The melt head needs a barrel that holds at least 2.5 mL of polymer granules, hot at one end and cool at the other.

Heights from its lower end:
- A heated sleeve, bore 10.3, surrounds it up to 40.5 and reaches 260 °C.
- A fan-cooled body holds it in a 13.1 mm bore from 52.5 up; there is room to 100.
- An M6 nozzle screws in from below, 6 mm deep, and clamps the sleeve.
- A ram with an 8.95 mm land comes down to 11.5, with up to 90 N. Its end is above 65 when raised.
- Granules slide in from the left down a 7 mm chute at 45 degrees, whose axis meets the barrel's surface at 60.
- An M3 screw from the front, at 82, ends 5.5 from the axis and carries the barrel. A 2.5 mm sprung ball from the left, at 81, holds and turns it true meanwhile.

It draws out downward for cleaning.

Heat must stay below while granules stay loose above. Stainless steel conducts poorly, and 303 turns well. Between sleeve and cold end the wall is 0.6 mm: 18 mm² over 11.6 mm, so with 210 K across it about 0.016 x 18 x 210 / 11.6 = 5 W climbs up. The ram's 1.4 MPa puts 1.4 x 4.5 / 0.6 = 11 MPa in that wall.

The bore is 9, for the ram's land, and its floor lies 0.5 under the ram's lowest point. Up to the port that is 63.6 mm² x 44 mm = 2.8 mL.

From 53.5 up the outside is 13, to fit the cooled body. The port is 10 tall and 7 wide, because a 7 mm chute at 45 degrees meets the wall as an oval 9.9 tall.

A notch with a flat floor hangs the barrel on its screw, and a conical dimple seats the ball. Both stop short of the bore. The mouth is flared to lead the ram in.

CAD program (FreeCAD, mm):

```python
"""Barrel. Hangs by its notch on the tommy screw. It is filled in place, and draws out only to be cleaned. Here z = 0 lies 64.5 above its lower end."""

import math
import FreeCAD as App
import Part
from FreeCAD import Vector

PITCH = {2: 0.4, 2.5: 0.45, 3: 0.5, 4: 0.7, 5: 0.8, 6: 1}
POINT = 0.3  # height of a 118 degree drill point, per mm of diameter

barrel_z, barrel_d, barrel_bore, barrel_depth, nozzle_thread = (-64.5, 22.5), 10.2, 9, 76, 7.5  # it takes 2.8 mL of granules up to its port, and 1.9 mL of melt inside the sleeve
cold_end_d, cold_end_z = 13, -11  # between this and the sleeve, the barrel's wall of 0.6 is the heat break
latch_z = 17.5
latch_notch, latch_floor = (latch_z - 1.6, latch_z + 1.5), 5.5  # the tommy screw bears on its flat floor
feed_z = -4.5
feed_d = 7
feed_length = 10
detent_z = 16.5
detent_ball = 2.5
detent_stroke = 0.8
detent_gap = 0.1


def turned(profile):
    """Revolves a half section of (radius, z) about z."""
    points = [Vector(x, 0, z) for x, z in profile]
    face = Part.Face(Part.makePolygon(points + points[:1]))
    return face.revolve(Vector(0, 0, 0), Vector(0, 0, 1), 360)


dimple_depth = detent_stroke - detent_gap + detent_ball / 2 * (math.sqrt(2) - 1)  # a cone of 90 degrees, in which the ball seats

(low, top), r, cold = barrel_z, barrel_d / 2, cold_end_d / 2
outside = cold + 1  # side cuts start clear of the surface

barrel = turned([(0, low), (r - 0.5, low), (r, low + 0.5), (r, cold_end_z - cold + r), (cold, cold_end_z), (cold, top - 0.5), (cold - 0.5, top), (0, top)])

# Bore with a lead-in, ending in the drill's point
bore_r, bore_end = barrel_bore / 2, top - barrel_depth
bore = turned([(0, top), (bore_r + 1, top), (bore_r, top - 1), (bore_r, bore_end), (0, bore_end - POINT * barrel_bore)])

# Tapped hole for the nozzle: the thread at its major diameter, and the tap drill above it
d, drill = 6, 14
core = d - PITCH[d]
thread = turned([(0, low), (d / 2, low), (d / 2, low + nozzle_thread), (core / 2, low + nozzle_thread), (core / 2, low + drill), (0, low + drill + POINT * core)])

# Latch notch
notch = Part.makeBox(2 * cold, outside - latch_floor, latch_notch[1] - latch_notch[0], Vector(-cold, -outside, latch_notch[0]))

# Feed port, a slot along z
w, h = feed_d / 2, (feed_length - feed_d) / 2
a = Vector(-outside, w, feed_z - h)
b = Vector(-outside, w, feed_z + h)
c = Vector(-outside, -w, feed_z + h)
e = Vector(-outside, -w, feed_z - h)
outline = Part.Wire([
    Part.LineSegment(a, b).toShape(),
    Part.Arc(b, Vector(-outside, 0, feed_z + h + w), c).toShape(),
    Part.LineSegment(c, e).toShape(),
    Part.Arc(e, Vector(-outside, 0, feed_z - h - w), a).toShape(),
])
feed = Part.Face(outline).extrude(Vector(outside, 0, 0))

# Detent dimple
dimple_length = dimple_depth + outside - cold
dimple = Part.makeCone(dimple_length, 0, dimple_length, Vector(-outside, 0, detent_z), Vector(1, 0, 0))

for tool in (bore, thread, notch, feed, dimple):
    barrel = barrel.cut(tool)

result = barrel
Part.show(result)
```
